Each of a toy boat's two propeller shafts runs in a brass tube, with one of these bearings in either end. 240,000 a year.
1. Shaft: 2.0 mm stainless steel, 9,900 rpm, greased, in fresh water.
2. Tube: 4.0 mm outside, with a seat 3.0 mm across and 5.5 mm deep at each end. The bearing must not turn in it.
3. At the aft end the tube lies flush with the face of a nylon housing, whose hole is 4.6 mm across at the mouth. The bearing has to stop the tube there and pass the propeller's thrust, up to 4 N forward, to the housing.
4. The thrust arrives through a PTFE washer, 2.2 x 5 x 0.3 mm.
5. What stands outside the tube stays under 1 mm long, since the propeller overhangs it.

At 9,900 rpm a 2 mm shaft rubs at 1 m/s, an easy pace for phosphor bronze with grease, and bronze doesn't mind water. The bore is 2.1 mm, which leaves 0.1 mm for grease and for a tube that isn't quite straight. The body is 5 mm long, two and a half shaft diameters, and fits the seat with 0.5 mm to spare in depth. At 2.95 mm across it leaves a thin gap for retaining compound, so nothing is pressed and the bore keeps its size.

The flange is 5 mm across and 0.7 mm thick. It overlaps the housing's mouth by nearly 0.2 mm all round, about 2.8 mm², so 4 N presses on the nylon with 1.4 MPa. Its outer face matches the washer. The same piece serves the forward end. It is turned from bar, seat and bore in one chucking so that they run true; small chamfers lead the body into the tube and the shaft into the bore.

The model, in CadQuery:

```python
"""Shaft bush."""

import cadquery as cq

BUSH_BORE, BUSH_D, BUSH_L = 2.1, 2.95, 5  # set in retaining compound
BUSH_FLANGE_D, BUSH_FLANGE = 5, 0.7  # at the aft end the flange stops the tube on the housing and passes the thrust to it
LEAD_IN = 0.2  # chamfers on the body's end and at the bore's mouth in the flange

bush = (
    cq.Workplane("XY")
    .circle(BUSH_D / 2)
    .extrude(-BUSH_L)
    .faces("<Z")
    .edges()
    .chamfer(LEAD_IN)
    .faces(">Z")
    .workplane()
    .circle(BUSH_FLANGE_D / 2)
    .extrude(BUSH_FLANGE)
    .faces(">Z")
    .workplane()
    .cskHole(BUSH_BORE, BUSH_BORE + 2 * LEAD_IN, 90)
)

result = bush
```
